Background: the rudder of a light solar aeroplane is a film-covered wedge on a torque tube. This rib holds its shape at four stations.

Requirements, measured from the hinge axis, with x forward:
- The wedge ends in an edge at x = -475 and is 66 mm deep at the hinge. Film covers both flanks.
- A 36 mm carbon tube passes square through the rib at x = -30 and takes its torque.
- A 2 mm nose shell wraps the front. Its outside is 6 mm round about the hinge, widens to the full wedge at x = -12, and ends at x = -26.
- A strip 1 mm thick and 32 mm wide forms the rear edge.
- Air load, up to the drive's peak of 5 N·m for the whole rudder, gives up to 1.3 N·m about the hinge at each rib, from either side.
- Mass this far behind the wing must be balanced in the nose, so grams count.
- Down to -70 °C; eight a year.

Low mass with a modest load points to rigid foam sheet, 6 mm thick and laser-cut, which needs no tool.

The flanks follow the wedge. At the front the outline steps in 2.1 mm, so the nose shell lies flush. The glue line is 0.1 mm at the shell's rear edge and along its bevelled front. Between them the rib's edge runs parallel to the x axis while the shell follows the wedge, so the gap opens to about 0.9 mm at x = -15, and thickened epoxy fills it. At the back a slit 1.2 mm wide takes the edge strip 6 mm deep, and the rib stops there.

The 36.3 mm hole for the tube leaves about 13 mm of foam above and below. Behind it, two bays are opened, each with a 9 mm diagonal. The air load comes from either side, and a diagonal carries it in tension or compression where an open four-sided bay would have to bend at its corners.

The rims are 6.5 mm deep. At the first bay, 1.3 N·m over 51 mm between rims gives 25 N, or 0.65 MPa on 6.5 × 6 mm. The foam takes about 1.8 MPa. The thin rear third stays solid.

CAD program (CadQuery, mm):

```python
"""Rudder rib."""

import math
import cadquery as cq

GLUE = 0.1
SEAT = 0.15
NOSE_T = 2
STRIP_T = 1
STRIP_W = 32
RIB_T = 6
RIB_STRUT = 9
TAIL_SIDE = [(100, 0.1), (40, 4.2), (29, 4.5), (19, 4.3), (11, 3.7), (5, 2.8)]
FLAP_TUBE = (36, 0.5)
FLAP_TUBE_X = -30
FLAP_EDGE_T = 0.6
FLAP_NOSE_R, FLAP_SHOULDER, FLAP_LAND = 6, (-12, 5), -26  # the bevelled nose: its radius about the hinge, x and radius of its shoulders, and its rear edge
RUDDER_CHORD = 475
RUDDER_WEDGE = (RUDDER_CHORD, (TAIL_SIDE[1][1] - TAIL_SIDE[0][1]) / (TAIL_SIDE[0][0] - TAIL_SIDE[1][0]))


def window(points, radius=4):
    """An opening in a truss whose struts have these middle lines."""
    return (
        cq.Workplane("XY", origin=(0, 0, -RIB_T / 2))
        .polyline(points)
        .close()
        .offset2D(-RIB_STRUT / 2, "intersection")
        .extrude(RIB_T)
        .edges("|Z")
        .fillet(radius)
    )


def seat(size):
    """The hole that a tube is bonded in."""
    return size[0] + 2 * SEAT


def half_depth(wedge, x):
    return FLAP_EDGE_T + (wedge[0] + x) * wedge[1]


def bevel(wedge):
    """How far each flank of a flap's nose faces away from straight ahead, in radians."""
    x, y = FLAP_SHOULDER[0], half_depth(wedge, FLAP_SHOULDER[0])
    return math.atan2(y, x) - math.acos(FLAP_NOSE_R / math.hypot(x, y))


wedge = RUDDER_WEDGE

side = lambda x, less=0: [(x, way * (half_depth(wedge, x) - less)) for way in (1, -1)]
tail, bays = STRIP_W - 6 - wedge[0], [-60, -0.38 * wedge[0], -0.62 * wedge[0]]
step, land, angle = FLAP_LAND - GLUE, half_depth(wedge, FLAP_LAND) - NOSE_T - GLUE, bevel(wedge)
flank = lambda y: ((FLAP_NOSE_R - NOSE_T - GLUE - y * math.sin(angle)) / math.cos(angle), y)
half = [flank(FLAP_NOSE_R), flank(land - 1), (flank(land)[0] - 1, land), (step, land), side(step)[0], side(tail)[0]]

base = cq.Workplane("XY", origin=(0, 0, -RIB_T / 2))
slot = base.center(STRIP_W / 2 - wedge[0] + GLUE, 0).rect(STRIP_W, STRIP_T + 2 * GLUE).extrude(RIB_T)
tube = cq.Workplane("XY", origin=(FLAP_TUBE_X, 0, -RIB_T / 2)).circle(seat(FLAP_TUBE) / 2).extrude(RIB_T)

result = (
    cq.Workplane("XY", origin=(0, 0, -RIB_T / 2))
    .polyline([*half, *((x, -y) for x, y in half[::-1])])
    .close()
    .extrude(RIB_T)
    .cut(slot)
    .cut(tube)
)
for front, rear in zip(bays, bays[1:]):
    (front_top, front_bottom), (rear_top, rear_bottom) = side(front, 2), side(rear, 2)
    for points in ([rear_bottom, front_bottom, front_top], [front_top, rear_top, rear_bottom]):
        result = result.cut(window(points, 3))
```
